If the steel liner of our salt-bath furnace ever tears from the flange by which it hangs, something must catch it at once, with the crucible and its melt. That is this part's job: 7.5 kg, or 75 N, after a drop of no more than 2 mm.

Measure from the furnace's axis and the flat fibre floor on which the part stands. The liner's floor, 216 mm across, hangs 79 mm above that and comes down 1.5 mm when hot. In normal use it must not touch. Under it sits a thermocouple's well, 9.5 mm square, which reaches 9.5 mm below the liner's floor. Well and probe lie on a horizontal line that passes 32 mm from the axis, and the probe is drawn out sideways.

The heater round it has a bore of 240 mm, and its coil reaches 850 °C. The coil should also see part of the liner's floor. 12 a year.

At up to 850 °C and with only 75 N to bear, firebrick is enough, and it can be cut and milled singly without a mould.

The height follows from the liner. At 77 mm the gap is 2 mm cold. When hot, the liner takes 1.5 mm of it, and the brick's own growth 77 mm × 5.5 × 10⁻⁶/K × 750 K = 0.3 mm, which leaves 0.2 mm. Just over 0.2 mm more, and the hot liner would stand on the brick and lift its flange; any less height, and a cold liner would drop more than 2 mm. A sawn brick on a fibre floor doesn't come out so close by itself. So it is cut 1 mm too high, and its underside is rubbed down until the brick's top, measured in place from the face on which the flange will lie, is 1.9 to 2 mm deeper than the liner's floor reaches.

The diameter is 160 mm. That leaves 40 mm to the heater's bore, and the outer 28 mm of the liner's floor stays open to the coil's heat. A caught liner would press with 75 N / 17,800 mm² = 0.004 MPa, which is nothing for the brick.

A groove 16 mm wide and 12 mm deep crosses the top, 32 mm off the axis. The well has 3.2 mm free at each side and, when hot, 2.7 mm below. The groove runs right through, so it is one straight cut.

Nothing fixes the brick. It must be lined up with the probe's hole before the liner goes in.

The part in OpenSCAD (millimetres):

```openscad
// Pedestal.

$fn = 192;

COIL_N = 24;
COIL_R = 123.5;
PEDESTAL_D = 160;
PEDESTAL_H = 77;
PEDESTAL_GROOVE = [16, 12];  // the groove passes the control probe and its well
PROBE_ASIDE = COIL_R * sin(360 / COIL_N);  // the probe's line lies so far from the axis, and passes between two of the coil's COIL_N upright runs, which stand on the radius COIL_R
CONTROL_PROBE = [45, PROBE_ASIDE];  // bearing, aside
eps = 0.01;

difference() {
    cylinder(d = PEDESTAL_D, h = PEDESTAL_H);
    rotate(CONTROL_PROBE[0])
        translate([-PEDESTAL_D / 2, CONTROL_PROBE[1] - PEDESTAL_GROOVE[0] / 2, PEDESTAL_H - PEDESTAL_GROOVE[1]])
            cube([PEDESTAL_D, PEDESTAL_GROOVE[0], PEDESTAL_GROOVE[1] + eps]);
}
```
